Datum: the motor's axis at the case's inner face. x runs to the wheel axle, y up, depth outboard. With the robot on the floor, x rises 2.7 degrees toward the axle, so the vertical leans that much from y toward x.

- Half of a swinging arm that holds a robot's left wheel motor, gears and axle; 30,000 a year.
- Motor: on the inner face, boss 6.4 × 1.5, M2.5 holes at y = ±8.5.
- Gears: two of 28.7 diameter on 2 mm pins at (17.0, 4) and (34.5, 4); one of 30.4 on the axle at (53.0, 0).
- Axle: 6 mm, in a bush 9 × 3 that lies just inboard of the inner face.
- Wheel: turns 1 mm inboard of the inner face; round the axle it is hollow, 50 mm wide, and its hub begins 3.3 mm inboard.
- Cover: meets the case at depth 12.5, with screw holes at (37, -15), (45.5, 19) and (6, 18).
- A fixed roof stops the arm near (45, 22), with about 8 N; the stop must also bear a foot on the robot.
- A switch plunger above the motor axis, at depth 6, is held in at radius 24 until the arm has dropped 16 degrees, then let out 1.8 mm by 24 degrees.
- Tyre load 12 N, 10.5 mm inboard; 19 N on the bush.
- Grease inside, floor dust outside.

The case sits in grease and bush oil, and a switch rubs on it, so it is moulded in acetal, which stands the oil and slides well.

It is an open tray with 1.6 mm walls that follows the three gears and leaves a little under 1 mm round their teeth. The outline stays small and the grease stays near the mesh. The pins press into 1.97 mm holes, with low bosses round them that hold the gears off the floor.

The lower motor screw has a flat seat cut for it. Its 5 mm head reaches 11.0 mm from the motor's axis, but the corner radius leaves the floor flat only to 10.6 mm, and on that radius the head would ride up to 0.2 mm high. The radius is therefore cut down to the floor over a 5.2 mm circle round the hole. The circle reaches 11.1 mm and the wall begins at 11.2 mm, so the wall keeps its thickness.

The axle bush needs its full 3 mm of seat, more than the floor gives. A 12.6 mm boss therefore stands 3 mm inboard, bored 8.91 for a press fit.

Three screw bosses meet the cover. The outside of the one at (45.5, 19) is also the arm's upper stop. It is solid round its screw hole and can take a foot on the robot as well: 200 N at the tyre come to 200 × 53 / 45 = 236 N on it, about 4 MPa across the boss. The switch cam is part of the same wall: radius 24 for the dwell, then falling to 22.2. It is cored out to avoid a thick lump, but keeps a wall toward the gears.

The part in CadQuery (millimetres):

```python
"""Left gear case. It is built as the right one, with depth along +z, and mirrored last, so its depth runs toward -z."""

from math import acos, asin, atan2, cos, degrees, hypot, pi, radians, sin, sqrt, tan
import cadquery as cq


def polar(r, angle, centre=(0, 0)):
    return centre[0] + r * cos(radians(angle)), centre[1] + r * sin(radians(angle))


THIN = 1.6
DRAFT = 1
FINE = 0.6
PLAY = 0.2
ROOT = 0.6
SOLE = 0.01  # how far the foot of a rounded rib or boss reaches into its wall
S_PILOT = 1.75
S_BOSS = 4.8
PIN_SEAT = 1.97
LEAD_IN = 0.4
WHEEL_D = 65
ARM_SPLIT = 12.5
PIVOT_Z = 30
ARM_DROP = 24
STAGES = [(0.5, 14, 56), (0.5, 14, 56), (0.7, 12, 42)]  # module, pinion, wheel; 56 to 1
GEAR_RISE = 4
CENTRES = [m * (a + b) / 2 for m, a, b in STAGES]
FIRST = (sqrt(CENTRES[0] ** 2 - GEAR_RISE**2), GEAR_RISE)
SECOND = (FIRST[0] + CENTRES[1], GEAR_RISE)
AXLE = (SECOND[0] + sqrt(CENTRES[2] ** 2 - GEAR_RISE**2), 0)
ARM_TILT = degrees(asin((WHEEL_D / 2 - PIVOT_Z) / AXLE[0]))
CASE_R = (12.9, 16.8, 17.8)
CASE_SCREWS, CASE_BOSS = [(37, -15), (45.5, 19), (6, 18)], 6.6
FINAL_Z = (5.2, 9.9, 11.7, 13.9)
SLEEVE_Z = (2.2, 13.9)
SLEEVE_D = 5
AXLE_D = 6
BUSH_D, BUSH_SEAT, BUSH_L, BUSH_Z = 9, 8.91, 3, (-3, 11.9)  # the case is of acetal, which bears this stretch in the bushes' oil
MOTOR_BOSS = 6.4
MOTOR_SCREWS = [(0, 8.5), (0, -8.5)]
MOTOR_SEAT = 5.2  # flat under the 5 mm head of the lower motor screw
CAM_R, CAM_FALL, CAM_DWELL = 24, 1.8, 16  # the switch opens near 19 degrees, when the wheel hangs 17 mm down
CAM_POCKET = [(-5.1, 12, 1), (2.4, 15.4, 0.8), (1.6, 18, 2), (2.2, 22.2, 0.8), (-3.6, 22, 2), (-6.2, 19.8, 1)]  # it leaves a full wall toward the gears


def level(z):
    return cq.Workplane("XY", origin=(0, 0, z))


def discs(d, places, z0, z1, lean=0):
    """Round bodies from z0 to z1; their sides lean in by the draft on the way."""
    return level(z0).pushPoints(places).circle(d / 2).extrude(z1 - z0, taper=lean)


def figure(points):
    """A polygon; the third number rounds that corner."""
    corners = [p[:2] for p in points]
    sketch = cq.Sketch().polygon(corners + corners[:1])
    for x, y, r in points:
        sketch = sketch.reset().vertices(cq.NearestToPointSelector((x, y, 0))).fillet(r)
    return sketch.reset()


def link(a, b, da, db=None):
    """Two circles and the tangents between them, drawn at the mouth of the case."""
    db = db or da
    way = degrees(atan2(b[1] - a[1], b[0] - a[0]))
    spread = degrees(acos((da - db) / 2 / hypot(b[0] - a[0], b[1] - a[1])))
    return (
        level(ARM_SPLIT)
        .moveTo(*polar(da / 2, way + spread, a))
        .threePointArc(polar(da / 2, way + 180, a), polar(da / 2, way - spread, a))
        .lineTo(*polar(db / 2, way - spread, b))
        .threePointArc(polar(db / 2, way, b), polar(db / 2, way + spread, b))
        .close()
    )


def rooted(d, place, foot, top, r, lean=DRAFT):
    """A boss with a radius at its foot. Its sole lies just within the wall that it stands on."""
    way = 1 if top > foot else -1
    sole = foot - way * SOLE
    return (
        discs(d + 3 * r, [place], sole, sole - way * 0.4)
        .union(discs(d, [place], sole, top, lean))
        .edges()
        .filter(lambda e: abs(e.Center().z - sole) < 0.001 and e.Length() < pi * (d + r))
        .fillet(r)
    )


def case_lobes(t, floor):
    """The bodies round the three gear stages, t inside the outline of the case."""
    pivot, middle, end = (2 * (r - t) for r in CASE_R)
    return [
        link((0, 0), FIRST, pivot, middle).extrude(floor - ARM_SPLIT, taper=FINE),
        link(FIRST, SECOND, middle - 0.1).extrude(floor - ARM_SPLIT, taper=FINE),
        discs(end, [AXLE], ARM_SPLIT, floor, FINE),
    ]


def make_cam():
    """Holds the drop switch in over sills and rugs, and lets it out near the end of the arm's swing."""
    upright = 90 - ARM_TILT
    crest, foot = polar(CAM_R, upright + CAM_DWELL), polar(CAM_R - CAM_FALL, upright + ARM_DROP)
    beyond = (2 * crest[0] - foot[0], 2 * crest[1] - foot[1])
    flanks = (
        level(ARM_SPLIT)
        .polyline([(0, 0), CASE_SCREWS[2], polar(CAM_R + 2, upright - 6), beyond, foot, polar(10, upright + 42)])
        .close()
        .extrude(-ARM_SPLIT, taper=FINE)
    )
    return discs(2 * CAM_R, [(0, 0)], ARM_SPLIT, 0, FINE).intersect(flanks)


def make_right_gear_case():
    case = make_cam()
    for lobe in case_lobes(0, 0):
        case = case.union(lobe)
    case = case.union(discs(CASE_BOSS, CASE_SCREWS, ARM_SPLIT, 0, FINE))

    # pockets whose walls meet their floor in a radius
    cam_pocket = level(ARM_SPLIT).placeSketch(figure(CAM_POCKET)).extrude(THIN - ARM_SPLIT, taper=FINE)
    for hollow in [cam_pocket] + case_lobes(THIN, THIN):
        case = case.cut(hollow.faces("<Z").edges().fillet(ROOT))

    case = (
        case.union(discs(S_BOSS, CASE_SCREWS, ARM_SPLIT, THIN / 2, -FINE))
        .union(discs(SLEEVE_D + 0.4, [FIRST, SECOND], THIN, SLEEVE_Z[0] - PLAY))
        .union(rooted(AXLE_D + 5, AXLE, THIN, FINAL_Z[0] - PLAY, ROOT))
        .union(rooted(BUSH_D + 3.6, AXLE, 0, BUSH_Z[0], ROOT, 0))
    )

    # bush seat with its lead-in, and the axle's way through
    mouth = BUSH_Z[0]
    case = (
        case.cut(discs(BUSH_SEAT, [AXLE], mouth, mouth + BUSH_L))
        .cut(discs(BUSH_SEAT + 2 * LEAD_IN * tan(radians(30)), [AXLE], mouth, mouth + LEAD_IN + 0.1, 30))
        .cut(discs(AXLE_D + 0.6, [AXLE], mouth + BUSH_L, FINAL_Z[0], -FINE))
    )

    return (
        case.cut(discs(PIN_SEAT, [FIRST, SECOND], 0, ARM_SPLIT))
        .cut(discs(MOTOR_BOSS + 0.1, [(0, 0)], 0, THIN))
        .cut(discs(2.8, MOTOR_SCREWS, 0, THIN))
        .cut(discs(MOTOR_SEAT, MOTOR_SCREWS[1:], THIN - SOLE, THIN + ROOT))  # clears the corner radius from under the head
        .cut(discs(S_PILOT + 0.08, CASE_SCREWS, ARM_SPLIT, THIN, FINE))  # drafted for thread-forming screws
    )


def make_left_gear_case():
    return make_right_gear_case().mirror("XY")


result = make_left_gear_case()
```
